This is the base of a two-finger gripper. Datum: a point on the roll axis at the horn above; x across, y up, and the base's back face at z = 0.

- Hanger behind: two M3 screws at (±4.5, -9.5). Its bend needs the space above y = -4.
- Grip servo behind: output at (-12, -30), M3 screws at (1.9, -25), (1.9, -35), (-46.1, -25) and (-46.1, -35). The hub of its horn, 9 mm in diameter, reaches back to z = 1.
- Second toothed crank: 3 mm pin at (12, -30). The gears need their 24 mm centres held closely.
- Links: 3 mm pins at (±4.5, -50).
- The fingers move in the base's own plane. Fully open, an eye rises to y = -39.1 near x = ±38.

When the servo stalls, the teeth press with about 45 N. Dusty use; 5,000 a year.

All the pivots lie in one plane, so a flat plate can hold them. It is blanked from 2.5 mm 5052 aluminium, then tumbled and anodised.

The gears' centre distance matters most. The servo's screws have too much play to set it, so the horn's hub runs in the plate itself, in a 9.1 mm seat with 1.5 mm of engagement. This seat and the three 3 mm pin holes are reamed in one jig, which keeps the 24 mm true.

The outline follows the points that it must reach. An 18 mm neck goes up to the hanger and stops at y = -4.8, clear of its bend. An arm runs out to x = -50 for the servo's far screws, and a boss surrounds the second crank's pin. The arm's lower edge is at y = -38.8, which clears the open finger by 0.3 mm, so the fingers can share the plate's plane. The arm also has a 22 x 11 mm window.

The part in build123d (millimetres):

```python
"""Claw plate."""

from build123d import *

M3_CLEAR = 3.2
SERVO_L = 40.4
SERVO_AXIS = 10.1
EAR_HOLES = (48, 10)
HORN_HUB_D = 9
CLAW_T = 2.5
PIN_D = 3
HUB_SEAT_D = HORN_HUB_D + 0.1  # the horn's hub runs in the plate and so sets the gears' centre distance
MODULE = 1.5
TEETH = 16
GEAR_X, GEAR_Y, LINK_X, LINK_Y = MODULE * TEETH / 2, -30, 4.5, -50
MOUNT_W = 18
MOUNT_BOLT = (4.5, -9.5)
PLATE_TOP, PLATE_FRAME, PLATE_END, PLATE_BOSS_R, PLATE_WINDOW, PLATE_HOLE = -4.8, 8.8, -50, 8, (-42, -20, 11), (-17, 5)
EAR_XY = [(SERVO_AXIS - SERVO_L / 2 + i * EAR_HOLES[0] / 2, j * EAR_HOLES[1] / 2) for i in (1, -1) for j in (1, -1)]


def holes(points, diameter=M3_CLEAR):
    with BuildSketch() as pattern:
        with Locations(*points):
            Circle(diameter / 2)
    return pattern.sketch


GRIP_EARS = [(x - GEAR_X, y + GEAR_Y) for x, y in EAR_XY]
PLATE_PINS = [(GEAR_X, GEAR_Y), (-LINK_X, LINK_Y), (LINK_X, LINK_Y)]

neck, foot, (x0, x1, slot) = MOUNT_W / 2, LINK_Y - LINK_X, PLATE_WINDOW
side = GEAR_X + PLATE_BOSS_R
with BuildPart() as plate:
    with BuildSketch() as outline:
        Polygon((-neck, PLATE_TOP), (-neck, MOUNT_BOLT[1] - 2), (-GEAR_X - 3, GEAR_Y + PLATE_FRAME), (PLATE_END, GEAR_Y + PLATE_FRAME),
                (PLATE_END, GEAR_Y - PLATE_FRAME),
                (-GEAR_X - 3, GEAR_Y - PLATE_FRAME), (-neck, LINK_Y + 2), (-neck, foot), (neck, foot), (neck, LINK_Y + 2), (side, GEAR_Y - 3), (side, GEAR_Y + 3),
                (neck, MOUNT_BOLT[1] - 1), (neck, PLATE_TOP), align=None)
        fillet(outline.vertices(), 3)
        with Locations(((x0 + x1) / 2, GEAR_Y)):
            RectangleRounded(x1 - x0, slot, 2, mode=Mode.SUBTRACT)
        add(holes([(0, PLATE_HOLE[0])], PLATE_HOLE[1]), mode=Mode.SUBTRACT)
        add(holes([(s * MOUNT_BOLT[0], MOUNT_BOLT[1]) for s in (-1, 1)] + GRIP_EARS), mode=Mode.SUBTRACT)
        add(holes(PLATE_PINS, PIN_D), mode=Mode.SUBTRACT)
        add(holes([(-GEAR_X, GEAR_Y)], HUB_SEAT_D), mode=Mode.SUBTRACT)
    extrude(amount=CLAW_T)

result = plate.part
```
